A frying basket's mesh has ten wires that run lengthwise, up one end wall, along the floor and up the other; this is one of them. Measured from the floor's underside and the basket's middle, it lies on cross wires whose tops are 2 mm up, and inside eleven hoops and a 5 mm rim wire, centred 139 mm up, whose inner faces lean outward by 8° from 145 mm at the underside. It has to touch each of them so that it can be joined there. The basket holds 1.5 kg of food in oil at up to 204 °C, hands reach over the rim, and with two baskets a fryer 40,000 wires are needed a year.

Forty thousand a year calls for a piece that a wire bender makes in one pass: a flat U with two equal bends.

I use 2 mm stainless 304 wire, which suits food and hot oil. If the ten long wires carried the 15 N of food with no help from the cross wires, each would have 1.5 N over 289 mm. That is 1.5 × 289 / 8 = 54 Nmm, or 69 MPa, so the wire is strong enough.

The floor part is centred 3 mm up, resting on the cross wires. The ends lean out by the walls' 8° and are centred 1 mm inside the hoops' inner faces, so every crossing touches for resistance welding. The bends have a 4 mm centre-line radius, two wire diameters.

The wire stops 141 mm up, just under the top of the rim wire at 141.5 mm, so that no cut end stands above the rim. The ends still lie bare on the rim's inner side: a hand that slopes into the basket at 45° would meet square ends 2 mm before the rim wire, and their edges could cut. Both ends are therefore deburred and their edges rounded to 0.5 mm while the wire is still straight. The hand still meets them first, by 1.8 mm, but on a round edge. It takes about 565 mm of wire.

CAD program (CadQuery, mm):

```python
"""Long wire."""

from math import cos, radians, sin, tan
import cadquery as cq

BASKET_B = 145
BASKET_H = 139
TAPER = radians(8)
MESH_D = 2
BEND_R = 4
END_R = 0.5  # rounds the cut ends, which hands can touch


def flare(half, z, out):
    """Where a wire lies at height z, out from the basket's tapered wall."""
    return half + z * tan(TAPER) + out / cos(TAPER)


def long_wire_path():
    low, high = 1.5 * MESH_D, BASKET_H + 2
    y_low, y_high = (flare(BASKET_B, z, -MESH_D / 2) for z in (low, high))
    # distance from each corner to the ends of its bend
    setback = BEND_R * tan((radians(90) - TAPER) / 2)
    y_leg = y_low + setback * sin(TAPER)
    z_leg = low + setback * cos(TAPER)
    y_floor = y_low - setback
    return (
        cq.Workplane("YZ")
        .moveTo(y_high, high)
        .lineTo(y_leg, z_leg)
        .tangentArcPoint((y_floor, low), relative=False)
        .lineTo(-y_floor, low)
        .tangentArcPoint((-y_leg, z_leg), relative=False)
        .lineTo(-y_high, high)
        .wire()
    )


path = long_wire_path()
d = MESH_D

start = cq.Plane(
    origin=(0, flare(BASKET_B, BASKET_H + 2, -MESH_D / 2), BASKET_H + 2),
    xDir=(1, 0, 0),
    normal=(0, -sin(TAPER), -cos(TAPER)),
)

result = cq.Workplane(start).circle(d / 2).sweep(path)
result = result.faces("%Plane").edges().fillet(END_R)
```
